- Function: the base of a welded sheet column that carries a 12.5 kg camera head on a robot. It passes the column's load into four posts.
- Datum: the middle one of three cable sockets that stand on the robot's lid, at x −32, 0 and 32. Each is a 20 mm hexagon, with a 15 mm plug on top that must be reachable by hand.
- The posts end in 14 mm faces with M6 threads, at x ±60, y −90 and 38. They are screwed down from above. They end 1.6 mm above the lid, and the plate presses a 2.5 mm foam gasket into that gap.
- The column's walls are 2 mm 5052 sheet, to be welded on all round. Their inner faces are at x ±82, y −131 and y 98.
- Worst load: a 3 g jolt from any side on the head, whose centre is 555 mm up.
- Outdoors, 120 a year.

The jolt gives 12.5 × 9.81 × 3 × 0.555 = 204 N m. Taken across the posts' narrower spacing of 120 mm, each screw sees 850 N; across the other, 128 mm, it sees 797 N. A jolt from a corner adds the two on one screw: √(850² + 797²) = 1,165 N.

That force bends the plate between a screw and the wall's weld, 22 mm away. Over a strip 44 mm wide and 6 mm thick this would be 97 MPa; sheet softened by welding yields at about 90. A 6 mm plate would thus be overloaded by 8%. The plate is therefore 8 mm thick, which brings the stress down to 55 MPa. It stays in 5052, like the walls it is welded to.

The outline fills the column, 164 × 229 mm, with its two front corners cut by 3 mm. One window of 96 × 50 mm clears all three sockets, whose hexagons span 87 mm at most. Four 6.6 mm holes take the post screws.

It is a flat laser blank, coated with the column.

CAD program (CadQuery, mm):

```python
"""Column foot. Its underside is z = 0, and -y is the front; the middle socket, the brief's datum, lies at x = 0, y = 72 (PAN_Y)."""

from math import radians, tan
import cadquery as cq

CLEAR = {3: 3.4, 4: 4.5, 5: 5.5, 6: 6.6}
FOAM = {  # closed-cell EPDM: its thickness as cut, and the gap that solid stops leave it
    "lid": (6, 4), "hatch": (6, 4), "foot": (2.5, 1.6), "panel": (3, 2), "cover": (4, 2.6), "pod": (3, 2), "duct": (12, 8.5),
}
SKIN = 2
LID_Z = 373
POSTS = [(x, y) for y in (-18, 110) for x in (-60, 60)]
COLUMN_HALF = 84
COLUMN_LEAN = 4
COLUMN_FRONT = -61.5
COLUMN_BACK = 172
FOOT_T = 8  # at 6, a jolt from a corner would bend it beyond the yield of welded sheet
FOOT_Z = LID_Z + FOAM["foot"][1]
FOOT_OPENING = (96, 50)
PAN_Y = 72


def window(w, h, depth, at=(0, 0), radius=4):
    """The cutter for a rectangular opening, from z = 0 upward."""
    return cq.Workplane("XY").center(*at).rect(w, h).extrude(depth).edges("|Z").fillet(radius)


def column_y(z, foot=COLUMN_FRONT):
    """The y at height z of an edge that leans with the column."""
    return foot + (z - LID_Z) * tan(radians(COLUMN_LEAN))


COLUMN_INNER = COLUMN_HALF - SKIN


def column_plate(front, back, t, half=COLUMN_INNER):
    """A plate that lies within the column's walls."""
    outline = [(-half, front + 3), (3 - half, front), (half - 3, front), (half, front + 3), (half, back), (-half, back)]
    return cq.Workplane("XY").polyline(outline).close().extrude(t)


FOOT_ENDS = column_y(FOOT_Z + FOOT_T) + SKIN + 0.1, COLUMN_BACK - SKIN

foot = (
    column_plate(*FOOT_ENDS, FOOT_T)
    .faces(">Z").workplane(origin=(0, 0, 0))
    .pushPoints(POSTS).hole(CLEAR[6])
    .cut(window(*FOOT_OPENING, FOOT_T, (0, PAN_Y), 12))
)

result = foot
```
